Calf cover of a powered prosthetic knee, over lithium cells; 600 a year, in rain and under trousers. From the load line and the lower tip (y back, z up), it fills the gap between two side shells, seams at x = ±25, from z = 21.5 to 170.5, and meets a front cap at y = 1. The outer surface passes y = 26 at z = 22, 38.5 at 48, 48 at 90, 51 at 134 and 44 at 172. The shells locate it by 3.2 mm pegs along x at (17.5, 48) and (31.5, 80.5), and by an M2.5 screw each side at (28.5, 166.5). Battery cases reach back to y = 43.5 at x = ±10.5, from z = 93.5 to 161. M5 screw heads hang below z = 54 at x = ±16.6, y = 26.3. A USB-C plug with a 12.4 × 6.5 grip enters at z = 84; its cap's tether needs a 3 mm hole at z = 69. At full bend a 48 mm receiver, lined by 1.5 mm of rubber, comes down from a pivot at z = 216, 30 degrees below level.

Cells behind a cover call for a flame-retardant plastic, and the double curve calls for a mould: PC-ABS V0, 2.2 mm thick. The seam edges lean 0.6 degrees so that the part leaves the tool backward.

Lugs inside both edges take the shells' pegs in 3.4 mm holes, which leaves 0.1 mm all round. The pegs line up the seams, so one screw a side is enough, in a threaded insert in its own lug near the top. These holes lie across the mould's draw and need side cores.

The top edge is scooped out to a radius of 26.5 mm round the receiver's path: 24 for the receiver, 1.5 for the rubber and 1 of clearance. Where the screw heads or battery cases would touch, the wall is thinned from inside, so the calf's outer line stays smooth. The charging window is 14 × 8 mm, enough for the plug's grip.

CAD program (CadQuery, mm):

```python
"""Back cover."""

import math
from functools import cache
import cadquery as cq

KNEE_Z = 216
FLEXION = 120
RECEIVER_R = 25  # kept free round the thigh's axis at full flexion, for a pyramid receiver of up to 48 across
SKIN = [(13, 11, 1, -9, -9, 13, 5), (16, 16.5, 1, -14.5, -14.5, 19, 8), (22, 23, 1, -21, -21, 26, 11), (32, 28.5, 1, -25.5, -25.5, 33.5, 13.5),
        (48, 32.5, 1, -30, -30, 38.5, 16), (67, 36, 1, -34, -34, 42.5, 18), (90, 40, 1, -39, -39, 48, 20), (112, 42, 0.5, -43, -42.5, 50.5, 21.5),
        (134, 43, 0, -46.5, -45, 51, 22.5), (158, 41.5, -2.5, -49.5, -46.5, 48.5, 23), (172, 39.5, -5, -50.5, -47, 44, 23), (185, 38.5, -6, -51.5, -47, 41, 23),
        (200, 40.5, -3, -49.5, -47, 41, 23), (217, 42.5, -0.5, -45.5, -45, 41, 23), (232, 40.5, -0.5, -42, -40.5, 39.5, 22.5), (243, 36.5, 0, -38, -34.5, 35.5, 21.5),
        (250, 32, 0, -33.5, -27.5, 31, 20), (254.5, 27.5, 0, -27, -21.5, 25, 17), (257.5, 22, 0.5, -20, -15.5, 18, 13)]
WALL = 2.2
SEAM_X = 25
SEAM_GAP = 0.2
SEAM_DRAFT = 0.6
BACK_TOP = 170.5
SPLIT_Y = 1
COVER_FOOT = 21.5
BACK_SCREW = (28.5, 166.5)
BACK_LUG = (21.5, 24.8)
BACK_LUG_R = 3.4
INSERT = (2.5, 3.5, 3)
PEG_D = 3.2
PEG_PLAY = 0.1
LUG_X = 22.7
LUG_R = 3.2
LUG_DRAFT = 1
PEGS = {"surround": [(-29, 228), (-34.5, 178)], "shin": [(-34.5, 158), (-19, 71)], "cap": [(-16, 54), (-8, 41)], "back": [(17.5, 48), (31.5, 80.5)]}
PORT_Z = 84
PORT = (14, 8)
PORT_R = 1.5
STUD_Z = 69
STUD_D = 3
GUARD_DISH = 1.5
BASE_TOP = 93.5
REAR_BOLT = (16.6, 26.3)
REAR_SEAT_Z = 54
BOLT_ROOM = (9.1, 5.3)  # the covers' walls give way round the bolts' heads: diameter, and reach either way from their seats
CELL_LONG = 65
CELL_PITCH = 18.7
CELL_FIRST_Y = 6.6
CELL_FAN = (-21, 45)
PACK_WALL = 1.1
PACK_HOLLOWS = (2.5, 3, 8.5)
PACK_PLAY = 0.15
TRAY_THICK = 1
STRIP_THICK = 0.3
LOBE = CELL_PITCH / 2 + PACK_WALL
next_cell = lambda p, a: (p[0] + CELL_PITCH * math.cos(math.radians(a)), p[1] + CELL_PITCH * math.sin(math.radians(a)))
INNER_CELL = (LOBE, CELL_FIRST_Y)
OUTER_CELL, MIDDLE_CELL = (next_cell(INNER_CELL, a) for a in CELL_FAN)
BACK_CELL = next_cell(MIDDLE_CELL, 180 - CELL_FAN[1])
CELL_Z = BASE_TOP + TRAY_THICK + STRIP_THICK
PACK_TOP = CELL_Z + CELL_LONG + STRIP_THICK + TRAY_THICK


def rod(d, start, way, length):
    """A round bar from start."""
    return cq.Solid.makeCylinder(d / 2, length, cq.Vector(start), cq.Vector(way))


def both_sides(half):
    return [*half, *((-x, z) for x, z in half[::-1] if x)]


def skin_row(z):
    """The skin's sizes at any height, on curves that pass through the rows and never overshoot them."""
    rates = [[(v - u) / (b[0] - a[0]) for u, v in zip(a, b)] for a, b in zip(SKIN, SKIN[1:])]
    slopes = [rates[0], *([2 * p * q / (p + q) if p * q > 0 else 0 for p, q in zip(a, b)] for a, b in zip(rates, rates[1:])), rates[-1]]
    k = min(max(sum(row[0] <= z for row in SKIN) - 1, 0), len(SKIN) - 2)
    h = SKIN[k + 1][0] - SKIN[k][0]
    t = (z - SKIN[k][0]) / h
    return [(1 + 2 * t) * (1 - t) ** 2 * a + t * (1 - t) ** 2 * h * p + t * t * (3 - 2 * t) * b + t * t * (t - 1) * h * q
            for a, b, p, q in zip(SKIN[k], SKIN[k + 1], slopes[k], slopes[k + 1])]


def skin_section(z, inset):
    """A crowned front between two creases, and elliptic flanks and back."""
    slopes = [(b - a) / 0.2 for a, b in zip(skin_row(z - 0.1), skin_row(z + 0.1))]
    _, half, widest, nose, front, back, crease = (v + way * inset * math.hypot(1, s) for v, s, way in zip(skin_row(z), slopes, (0, -1, 0, 1, 1, -1, -0.4)))
    start = math.asin(crease / half)
    turns = [start + (2 * math.pi - 2 * start) * k / 22 for k in range(23)]
    flank = [cq.Vector(half * math.sin(t), widest + (nose - widest if math.cos(t) > 0 else widest - back) * math.cos(t), z) for t in turns]
    crown = [cq.Vector(crease * u, front + (flank[0].y - front) * u * u, z) for u in (-1, -0.5, 0, 0.5, 1)]
    return cq.Wire.assembleEdges([cq.Edge.makeSpline(crown, parameters=list(range(5))), cq.Edge.makeSpline(flank, parameters=list(range(23)))])


@cache
def skin(inset=0):
    """The outer body, or the surface that lies inset under it; the sections crowd toward the round ends."""
    low, high = SKIN[0][0], SKIN[-1][0]
    heights = [low + (high - low) * (0.15 * k / 30 + 0.85 * (1 - math.cos(math.pi * k / 30)) / 2) for k in range(31)]
    return cq.Workplane(obj=cq.Solid.makeLoft([skin_section(z, inset) for z in heights]))


def pack_room():
    """The covers' walls give way where they would touch the cell cases."""
    return pack_outline(-PACK_PLAY).extrude(PACK_TOP - BASE_TOP + 2 * PACK_PLAY).translate((0, 0, BASE_TOP - PACK_PLAY))


def bolt_room(x, y, z):
    return rod(BOLT_ROOM[0], (x, y, z - BOLT_ROOM[1]), (0, 0, 1), 2 * BOLT_ROOM[1])


def lugs(places, start, r, way):
    """They reach from x = start out to a panel's edge, on both sides."""
    turn = math.radians(way * LUG_DRAFT)
    some = cq.Workplane()
    for y, z in places:
        plane = cq.Plane(origin=(start, y, z), xDir=(-math.sin(turn), math.cos(turn), 0), normal=(math.cos(turn), math.sin(turn), 0))
        outline = (
            cq.Workplane(plane)
            .moveTo(0, -r)
            .lineTo(way * 15, -r - 0.3)
            .lineTo(way * 15, r + 0.3)
            .lineTo(0, r)
            .threePointArc((-way * r, 0), (0, -r))
            .close()
        )
        face = cq.Face.makeFromWires(outline.val())
        some = some.union(cq.Workplane(obj=cq.Solid.extrudeLinear(face, cq.Vector(SEAM_X + 2 - start, 0, 0))))
    return some.mirror("YZ", union=True)


def panel(name, low, high, way, ribs=()):
    """The wall between the side shells from low to high, with its lugs and ribs; way is -1 in front and 1 behind."""
    edge = lambda y: SEAM_X - SEAM_GAP / 2 - (42 - abs(y)) * math.tan(math.radians(SEAM_DRAFT))
    near = SPLIT_Y + way * SEAM_GAP / 2
    hollow = skin(WALL)
    for rib in (lugs(PEGS[name], LUG_X, LUG_R, way), *ribs):
        hollow = hollow.cut(rib)
    wall = (
        cq.Workplane("XY", origin=(0, 0, low))
        .polyline(both_sides([(edge(near), near), (edge(60), way * 60)]))
        .close()
        .extrude(high - low)
        .intersect(skin())
        .cut(hollow)
    )
    for y, z in PEGS[name]:
        for side in (-1, 1):
            wall = wall.cut(rod(PEG_D + 2 * PEG_PLAY, (side * (LUG_X - 0.1), y, z), (side, 0, 0), 5))
    return wall


def port_prism(size, r, start=35, length=20, z=PORT_Z):
    return cq.Workplane("XZ", origin=(0, start, z)).rect(*size).extrude(-length).edges("|Y").fillet(r)


def receiver_room(wall=0):
    """Where the thigh's receiver lies at full flexion, and a wall round it."""
    way = cq.Vector(0, math.sin(math.radians(FLEXION)), math.cos(math.radians(FLEXION)))
    return rod(2 * (RECEIVER_R + wall), cq.Vector(0, 0, KNEE_Z) + way * 30, way, 70)


def insert_hole(s):
    return rod(INSERT[1], (s * (BACK_LUG[0] - 0.5), *BACK_SCREW), (s, 0, 0), 20)


def cusp(a, b, out, along=0):
    """A place in the hollow between two cells, to the right of the line from a to b."""
    u, v = ((q - p) / math.dist(a, b) for p, q in zip(a, b))
    return (a[0] + b[0]) / 2 + out * v + along * u, (a[1] + b[1]) / 2 - out * u + along * v


def pack_outline(inset=0):
    """The left cell case's section: a lobe round each cell, a flat behind, and hollows for the rod, the supply leads and the tie."""
    r, links = LOBE - inset, []
    for a, b, hollow in zip((INNER_CELL, OUTER_CELL, BACK_CELL), (OUTER_CELL, MIDDLE_CELL, INNER_CELL), PACK_HOLLOWS):
        out = math.sqrt((LOBE + hollow) ** 2 - math.dist(a, b) ** 2 / 4)
        start, end = (tuple(p + (q - p) * r / (LOBE + hollow) for p, q in zip(cell, cusp(a, b, out))) for cell in (a, b))
        links.append((start, cusp(a, b, out - hollow - inset), end))
    flat = tuple(cusp(MIDDLE_CELL, BACK_CELL, r, s * CELL_PITCH / 2) for s in (-1, 1))
    links = [*links[:2], flat, *links[2:]]
    outline = cq.Workplane("XY").moveTo(*links[0][0])
    for link, following in zip(links, [*links[1:], links[0]]):
        outline = outline.threePointArc(*link[1:]) if len(link) == 3 else outline.lineTo(*link[1])
        outline = outline.tangentArcPoint(following[0], relative=False)
    return outline.close()


cover = (
    panel("back", COVER_FOOT, BACK_TOP, 1, [lugs([BACK_SCREW], BACK_LUG[0], BACK_LUG_R, 1)])
    .cut(receiver_room(GUARD_DISH))
    .cut(port_prism(PORT, PORT_R))
    .cut(rod(STUD_D, (0, 35, STUD_Z), (0, 1, 0), 20))
)
for s in (-1, 1):
    cover = cover.cut(insert_hole(s)).cut(bolt_room(s * REAR_BOLT[0], REAR_BOLT[1], REAR_SEAT_Z))
for room in (pack_room(), pack_room().mirror("YZ")):
    cover = cover.cut(room)

result = cover
```
